Inside a robot's wrist head, a thin shaft ends in a small mitre gear running in grease. This part closes the head's front opening and holds the shaft's front bearing.

Datum: the bend axis, which crosses the shaft's axis at x = 0.

- Opening in the cast aluminium head: 68 mm H7, with a ledge at x = 34 that leaves 60 mm clear.
- Bearing: 12 × 28 × 8 mm, from x = 34 to 42. Its inner ring must turn freely.
- The gear pushes the bearing outward with about 100 N at peak.
- A fork swings past in front; stay within 60 mm of the bend axis.
- Grease must go in here and air come out, through M10 × 1 screw plugs.
- Wash water outside. The head is rarely opened.
- 100 a year.

Everything here but the two plug holes shares one axis, so it is turned from bar and parted off. The bearing seat and the outside are cut in one chucking, which keeps the shaft central. I use 6061-T6 because it expands like the cast head, and the fit holds its grip when the wrist warms.

The disc is 12 mm thick and ends at x = 46. Its rim stays about 57 mm from the bend axis, inside the fork's path. It is 0.09 mm over 68 mm and is pressed in against the ledge, with no screws to seal. The press fit alone carries the 100 N.

The bearing sits in an 8 mm deep pocket. Behind it a 22 mm relief, 1 mm deep, frees the inner ring and leaves a shoulder for the outer one. A 3 mm wall closes the front.

The pocket is bored to 28.00 mm, the bearing's own size, and no smaller, because pressing the disc into the head squeezes it: about 17 MPa on the rim closes the pocket by 2 × 17 × 28 / (70,000 × (1 − (28/68)²)) = 0.016 mm. That supplies the grip. A pocket bored 0.02 mm under the bearing would grip it by 0.036 mm and take about 0.02 mm off its play, and a standard 6001 has only 0.003 to 0.018 mm. The 0.016 mm still takes about 0.009 mm off the play, so I order the 6001 with C3 play, 0.011 to 0.025 mm: at least 0.002 mm is left and the inner ring turns freely.

Two M10 × 1 holes, 24 mm either side of the centre, fill and vent the room. Each has 5 mm of metal towards the pocket and towards the rim.

CAD program (FreeCAD, mm):

```python
"""Nose plug. Closes the wrist head and carries the twist shaft's front bearing.
The shaft's axis is Z here: the brief's x is z, and the bend axis crosses at z = 0."""

import FreeCAD as App
import Part
from FreeCAD import Vector

DOWN = Vector(0, 0, -1)

B6001_OUTSIDE, B6001_WIDTH = 28, 8
BEARING_RELIEF = 22  # clears the inner ring of a 6001
LEAD_IN = 0.5
TIGHT = 0.09
NOSE_D, NOSE_X = 68, (34, 46)
NOSE_PLUGS = [Vector(0, y, NOSE_X[1]) for y in (24, -24)]

start, end = NOSE_X
plug = Part.makeCylinder((NOSE_D + TIGHT) / 2, end - start, Vector(0, 0, start))
rims = [e for e in plug.Edges if isinstance(e.Curve, Part.Circle)]
plug = plug.makeChamfer(LEAD_IN, rims)

# The pocket has the bearing's own size: the press into the head closes it by 0.016 mm, which grips a 6001 with C3 play
r = B6001_OUTSIDE / 2
plug = plug.cut(Part.makeCylinder(r, B6001_WIDTH, Vector(0, 0, start)))
plug = plug.cut(Part.makeCone(r + LEAD_IN, r, LEAD_IN, Vector(0, 0, start)))
plug = plug.cut(Part.makeCylinder(BEARING_RELIEF / 2, B6001_WIDTH + 1, Vector(0, 0, start)))

for at in NOSE_PLUGS:
    plug = plug.cut(Part.makeCylinder(10 / 2, NOSE_X[1], at, DOWN))  # M10 x 1

result = plug.removeSplitter()
Part.show(result)
```
